Behind the motor of a robot's wrist joint we need one support for three things: the free end of a cable tube, the drive board, and the heat of the board's transistors. Origin: the joint's axis, at the support's underside; x points to where the cables leave.

- Four M4 pillars from the motor housing end at z = 0, at radius 33.5, from 45°.
- Tube bearing: 21 mm outside, 4 wide, from z = 2 to 6.
- Drive board: underside at z = 10, held at x = -35 and 14, y = ±24 by pressed standoffs of 4.2 mm.
- Transistors: under the board, 14 x 34 mm round x = -35. They must be insulated.
- A code ring of 36 mm turns below, up to z = -1.9.
- Cables pass down beyond x = 35.
- A lug of the housing stands in front, from x = 30.7 and between y = -8.3 and 8.3, at the support's height.

The motor draws 7 A, with peaks of 18 A. The space is dry and closed. 400 a year are needed.

Heat has to go from the transistors into the pillars, so the support is one flat 6061-T6 plate, 6 mm thick. It is laser cut to 72 x 58 mm, with the pillar holes. Then the bearing's seat is bored, and the four standoff holes are drilled and reamed to 4.2 mm, +0.08 mm at most, because a laser doesn't hold a press fit through 6 mm.

The plate runs from x = -43 to 29: far enough back to lie under all the transistors, and short of the lug and the cables in front. Its top is 4 mm below the board. A soft insulating pad of 5 mm fills that gap, squeezed by a fifth against the bare board, and takes up differences in height. Transistors 1 mm high leave it 3 mm and squeeze it by two fifths, so its grade must be soft enough for that.

The seat is 20.99 mm and 4 mm deep, over a 2 mm lip with a 19 mm hole. The bearing rests on the lip and ends flush with the top. The pillar holes are 4.5 mm for M4, so the plate can find its place on the tube's end before it is screwed down.

The model, in build123d:

```python
"""Small heat plate."""

import math
from build123d import *

SEAM = 1  # running gap at each nose
LEAD_IN = 0.5
CLEARANCE = {3: 3.4, 4: 4.5, 5: 5.5, 6: 6.6, 8: 9, 10: 11, 14: 15.5}
HEAD = {3: (5.5, 2.5), 4: (7, 3), 5: (8.5, 4), 6: (10, 5), 8: (13, 6), 10: (16, 8), 14: (21, 12)}  # diameter, key
JOINT_SIZES = dict(
    name=("Large", "Medium", "Small"),
    r=(100, 80, 50),  # nose and barrel
    bulge=(44, 46, 32),  # the barrel stands out this far opposite the neck
    step=(40, 37, 21),  # where the bulge begins
    step_round=(8, 7, 4),
    neck_z=(138, 98, 74),
    neck=(118, 103, 73),  # axis to the neck's mouth
    neck_r=(98, 78, 48.5),
    neck_blend=(8, 7, 5),
    rim_low=(178, 156, 88),  # slanted rim at the end of the bulge
    rim_high=(260, 216, 142),  # and over the neck
    top=(300, 264, 180),
    cap_round=(22, 26, 12),
    cap_inset=(15, 15, 11),  # cap screws from the outside
    cap_m=(4, 4, 3),
    band=(0, 0, 26),  # length of the reducer case that shows as a ring
    wall=(6, 5, 4.5),
    pilot=(180, 140, 88),  # neck joint: pilot, its depth, tapped web, cable hole, screws, dowel
    pilot_depth=(12, 10, 6),
    web=(14, 14, 11),
    neck_hole=(120, 72, 32),
    neck_pcd=(160, 116, 75),
    neck_m=(8, 6, 5),
    dowel=((8, 16), (6, 16), (4, 10)),
    dowel_r=(80, 46, 29.5),
    dowel_angle=(108, 90, 90),
    flange_web=(7, 7, 6),  # output flange: under the neck screws' heads; mouth, floor and depth of its hollow
    flange_hollow=((128, 96, 12), (76, 66, 10), (50, 42, 10)),
    race=((120, 180, 25), (80, 120, 16), (50, 80, 13)),  # crossed roller bearing with a split outer ring: bore, outside, width
    race_rollers=((148.5, 9.5), (99, 6.1), (64.3, 4.9)),  # their circle and diameter
    race_static=(100, 42.1, 20.9),  # kN; a third of it is a tilting moment of 2,470, 690 and 220 N m
    race_grams=((1506, 1114), (402, 298), (157, 113)),
    nut=((184, 1.5), (124, 1.5), (83, 1)),  # thread of the nut that shuts the outer ring
    seal=((140, 160, 10), (95, 110, 8), (60, 72, 7)),  # nose seal, in that nut: bore, outside, width
    case=((192, 44), (150, 15), (93, 9)),  # collar of the reducer case: diameter, end
    nose_depth=(50, 17, 11),  # its bore in the nose
    out_web=(6, 4, 3),  # reducer output behind the inner ring
    gear_size=(50, 40, 25),  # strain wave component set, cup type, high torque, with the sizes of the CSG-2A series
    ratio=(160, 120, 120),
    gear_torque=((688, 1534), (382, 802), (87, 217)),  # rated and repeated peak, N m
    gear_grams=((1600, 640, 960), (850, 340, 510), (210, 84, 126)),
    spline=((170, 22), (135, 17), (85, 10)),  # circular spline: outside, width
    spline_pcd=(150, 120, 75),
    spline_screw=((8, 40), (6, 30), (4, 20)),
    cup=(33, 28.5, 22),  # flexspline: its face to the circular spline's; outside, bore and thickness of its boss
    boss=((80, 40, 10.5), (64, 32, 8.5), (40, 20, 5.5)),
    out_pcd=(60, 50, 30),
    out_screw=((14, 55), (10, 40), (6, 30)),
    in_pcd=(42, 42, 28),  # wave generator, with the plain bored plug that is sold for hollow shafts
    in_screw=((4, 25), (4, 20), (3, 12)),
    tube_seal=((28, 35, 4), (28, 35, 4), (16, 22, 3)),
    cover=((180, 13, 2), (146, 10, 2), (90, 7, 5)),  # gear cover: outside, thickness of its rim, height of its spigot
    front_bearing=("Large", "Large", "Medium"),  # the rotor's bearing in it is the rear one of that size
    motor=((150, 25), (115, 25), (70, 18)),  # frameless motor: diameter, stack
    motor_torque=((9, 25), (4.3, 12), (1.25, 3.5)),  # all day and peak, N m
    motor_kt=(0.155, 0.14, 0.14),  # N m an ampere, wound for 48 V
    motor_grams=((877, 710, 603), (549, 370, 367), (165, 105, 92)),
    motor_gap_d=(116, 87, 51),
    motor_bore=(98, 72, 40),
    motor_rim=(3, 2.8, 2),
    motor_coil=(7.5, 6.5, 5),  # end windings
    motor_slots=(36, 24, 18),
    motor_poles=(42, 28, 20),
    tail=(157, 124, 77),  # motor housing: over the stator, flange, and the screws that hold it on the gear cover
    mount=(5, 4, 3),
    motor_screw=((3, 12), (3, 12), (3, 8)),
    shelf=(10, 8, 7),  # the housing's shelf that the drive is screwed to from under the cap
    mount_pcd=(168, 134, 84),
    mount_screw=((6, 25), (5, 20), (3, 16)),
    bearing=((50, 65), (35, 47), (25, 37)),  # rear rotor bearing
    bearing_name=("6810", "6807", "6805"),
    shaft_bore=(43, 30, 18),
    shaft_flats=(48, 33.5, 23.5),
    tube=((28, 22), (28, 22), (16, 12)),  # cable tube: outside, bore, and how far it stands out of the output flange
    tube_out=(0, -6, 7),
    tube_bearing=((25, 32), (25, 32), (15, 21)),  # behind its code ring
    tube_bearing_name=("6705", "6705", "6702"),
    brake=((100, 32), (87, 27), (56, 18)),  # spring brake: diameter, length
    brake_torque=(9, 5, 1.5),
    brake_grams=((1050, 150), (720, 90), (215, 25)),
    brake_pcd=(90, 76, 48),
    brake_screw=((4, 40), (4, 35), (3, 25)),
    code_d=(72, 56, 36),  # encoder rings
    code_width=(6, 6, 5),
    post_r=(55, 55, 34),  # posts of the reader
    pillar_r=(56, 56, 33.5),  # pillars of the heat plate
    pillar=((5, 10), (5, 10), (4, 7)),  # thread, across flats
    pillar_screw=((5, 12), (5, 12), (4, 12)),
    board=("Large", "Large", "Small"),
    leads=((4, 5), (3.3, 5), (2.2, 4)),  # two PTFE power cores of 6, 4 and 1.5 mm2, and the bus cable, all for 360 degrees of twist a metre
    neck_way=((66, 29), (62, 26), (39.5, 14)),  # where these pass the board on their way to the neck
    neck_riser=(85, 70, 43),  # and where they turn between motor and web
    motor_wire=(4, 3.3, 1.8),  # two PTFE wires a phase, of 6, 4 and 1 mm2, and their hole in the motor housing
    lead_hole=(13.5, 11, 6.5),
)
GEAR_EFFICIENCY = 0.7
RACE_UNDER = 0.04  # an inner ring is up to 0.075 under its width
RACE_NIP = 0.04
FRONT_LIP = 2
JOURNAL_PILOT = 3
PILLARS = 4
BEARING_WIDTH, BEARING_FIT, WAVE_SPRING, BEARING_LIP = 7, 0.01, 1, 3
MAGNET_OVERHANG = 2
ROTOR_HUB = 10
COIL_GAP = 1.5
TUBE_BEARING_WIDTH, TUBE_BEARING_LIP = 4, 2
HEAT_PLATE, HEAT_PLATE_ROUND, HEAT_PLATE_OVER_READER = 6, 6, 10
STANDOFF = (3, 10)
STANDOFF_HOLE = 4.2
BOARD = 1.6
READER_GAP = 1.5  # code ring to the reading board
CAP_SCREW_ANGLE = 115
WELL_WALL = 1.8
WELL_FLOAT = 0.5  # more room in the wells' sinks, for the scatter of the cap's shrinkage


class JointSize:
    """One column of JOINT_SIZES, and the heights along the axis that follow from it."""

    def __init__(self, column):
        self.__dict__.update({name: values[column] for name, values in JOINT_SIZES.items()})
        self.rim_slope = math.atan2(self.rim_high - self.rim_low, 2 * self.r + self.bulge)
        self.neck_floor = self.neck - self.pilot_depth
        self.neck_back = self.neck_floor - self.web
        self.floor = self.step + self.wall
        self.reach_out = self.pilot_depth + self.band + SEAM  # output flange's face to the nose
        self.flange = self.flange_web + self.neck_m
        self.nut_start = self.flange + SEAM - self.reach_out
        self.race_start = self.nut_start + self.seal[2]
        self.race_middle, self.race_end = self.race_start + self.race[2] / 2, self.race_start + self.race[2]
        self.race_seat = (self.race[2] - RACE_UNDER) / 2 - RACE_NIP  # length of each half of the inner ring's seat
        self.cup_face = self.race_end + self.out_web
        self.washer_z = self.cup_face + self.boss[2]
        self.teeth = self.gear_size * 2.54
        self.cup_wall = round(0.012 * self.teeth, 1)
        self.spline_start = self.cup_face + self.cup
        self.spline_end = self.spline_start + self.spline[1]
        self.journal = JOINT_SIZES["bearing"][JOINT_SIZES["name"].index(self.front_bearing)]
        self.front_z = self.spline_end + FRONT_LIP
        self.shaft_start = self.front_z - JOURNAL_PILOT
        self.rim_end = self.spline_end + self.cover[1]
        self.cover_end = self.rim_end + self.cover[2]
        self.seat = self.rim_end + self.mount
        self.room_d, self.shelf_bore = self.cover[0] + 1, self.tail + 1
        self.stack_start = self.cover_end + COIL_GAP + self.motor_coil
        self.magnet_start = self.stack_start - MAGNET_OVERHANG
        self.hub_end = self.magnet_start + ROTOR_HUB
        self.stack_end = self.stack_start + self.motor[1]
        self.magnet_end = self.stack_end + MAGNET_OVERHANG
        self.coil_end = self.stack_end + self.motor_coil
        self.bearing_z = self.magnet_end + 7
        self.hub_z = self.bearing_z + BEARING_WIDTH
        self.rear = self.hub_z + WAVE_SPRING + BEARING_LIP
        self.motor_code = self.rear + self.brake[1] + 0.5
        self.shaft_end = self.motor_code + self.code_width
        self.reader = self.shaft_end + READER_GAP
        self.output_code = self.reader + BOARD + READER_GAP
        self.plate_z = self.reader + HEAT_PLATE_OVER_READER
        self.tube_bearing_z = self.plate_z + TUBE_BEARING_LIP
        self.tube_start, self.tube_end = -self.reach_out - self.tube_out, self.tube_bearing_z + TUBE_BEARING_WIDTH
        self.tube_seat = self.tube_bearing[0]
        self.board_z = self.plate_z + STANDOFF[1]
        self.lead_r = max(self.brake[0] + self.lead_hole, self.motor[0] - 2 * self.motor_rim - self.lead_hole) / 2
        self.joint_torque = [min(gear, int(motor * self.ratio * GEAR_EFFICIENCY)) for gear, motor in zip(self.gear_torque, self.motor_torque)]
        self.amps = [round(torque / self.ratio / GEAR_EFFICIENCY / self.motor_kt) for torque in self.joint_torque]
        self.lug_d = HEAD[self.cap_m][0] + 1 + 2 * WELL_WALL + 0.4  # seat for the foot of a cap's well
        self.sink_d = self.lug_d + WELL_FLOAT
        reach, turn = self.r - self.cap_inset, math.radians(CAP_SCREW_ANGLE)
        spots = [(reach, 0)] + [(reach * math.cos(turn) - self.bulge, side * reach * math.sin(turn)) for side in (1, -1)]
        self.lugs = [(x, y, round(self.rim_z(x - self.lug_d / 2) - 2, 1)) for x, y in spots]

    def rim_z(self, x):
        return self.rim_high - (self.r - x) * math.tan(self.rim_slope)

    def rim(self, above=0):
        return Plane((0, 0, self.rim_z(0)), x_dir=(math.cos(self.rim_slope), 0, math.sin(self.rim_slope)),
                     z_dir=(-math.sin(self.rim_slope), 0, math.cos(self.rim_slope))).offset(above)

    def neck_face(self):
        return Plane((self.neck_floor, 0, self.neck_z), x_dir=(0, 0, 1), z_dir=(1, 0, 0))


LARGE, MEDIUM, SMALL = SIZES = [JointSize(column) for column in range(3)]
BOARDS = {
    "Large": dict(J=MEDIUM, r=62, tail=40, hole=30, power_tube=(-20, 51), power_neck=(4, 51), power_wrist=(-42, 53), bus_tube=(-20, -51), bus_neck=(4, -51),
                  motor=79, brake=80, encoder=80, thermistor=(91, 197), pegs=[(-79, -15.7), (-79, -5), (-79, 15.7)], screws=((-58, 22), 41), plate=(-65, 47),
                  pad=(-50, 28, 66), motor_plug=(10, 12.5, 35), loop=(-10, 45, 7, 1)),
    "Small": dict(J=SMALL, r=39.5, tail=29, hole=15, power_tube=(-11, 33), power_neck=(6, 33), bus_tube=(-11, -33), bus_neck=(6, -33),
                  motor=51, brake=52, encoder=52, thermistor=(60, 192), pegs=[], screws=((-35, 14), 24), plate=(-43, 29),
                  pad=(-35, 14, 34), motor_plug=(4.2, 5.5, 24), loop=(-5, 25, 5.3, 2)),
}
DOWN = (Align.CENTER, Align.CENTER, Align.MAX)


def polar(r, angle, z=0):
    return r * math.cos(math.radians(angle)), r * math.sin(math.radians(angle)), z


def circle_of(pcd, count, start=0, z=0):
    return [polar(pcd / 2, start + 360 * k / count, z) for k in range(count)]


def chamfered(corners):
    """The points of an outline of (diameter, z) or (diameter, z, chamfer), as (radius, z)."""
    points = []
    for k, (d, z, *size) in enumerate(corners):
        if not size:
            points.append((d / 2, z))
            continue
        for d2, z2, *_ in (corners[k - 1], corners[(k + 1) % len(corners)]):
            share = size[0] / math.hypot((d2 - d) / 2, z2 - z)
            points.append((d / 2 + (d2 - d) / 2 * share, z + (z2 - z) * share))
    return points


def half_section(corners):
    """The sketch that a round piece is revolved from."""
    with BuildSketch(Plane.XZ) as sketch:
        with BuildLine():
            Polyline(*chamfered(corners), close=True)
        make_face()
    return sketch.sketch


def drill(d, depth):
    Cylinder(d / 2, depth, align=DOWN, mode=Mode.SUBTRACT)


def pillar_spots(J, z=0):
    return circle_of(2 * J.pillar_r, PILLARS, 45, z)


def board_screw_spots(size, z=0):
    along, across = BOARDS[size]["screws"]
    return [(x, side * across, z) for x in along for side in (1, -1)]


def heat_plate_blank(size):
    J, (rear, half) = BOARDS[size]["J"], BOARDS[size]["plate"]
    with BuildSketch() as sketch:
        with Locations(((rear + half) / 2, 0)):
            RectangleRounded(half - rear, 2 * half, HEAT_PLATE_ROUND)
        Circle(J.tube_bearing[1] / 2 - 1, mode=Mode.SUBTRACT)
    return sketch.sketch


size = "Small"

J = BOARDS[size]["J"]
seat = J.tube_bearing[1] - BEARING_FIT
with BuildPart() as part:
    extrude(heat_plate_blank(size), HEAT_PLATE)
    revolve(half_section([(0, TUBE_BEARING_LIP), (seat, TUBE_BEARING_LIP), (seat, HEAT_PLATE - LEAD_IN), (seat + 2 * LEAD_IN, HEAT_PLATE), (0, HEAT_PLATE)]),
            Axis.Z, mode=Mode.SUBTRACT)
    for spots, d in ((pillar_spots(J, HEAT_PLATE), CLEARANCE[J.pillar[0]]), (board_screw_spots(size, HEAT_PLATE), STANDOFF_HOLE)):
        with Locations(*spots):
            drill(d, HEAT_PLATE)

result = part.part
```
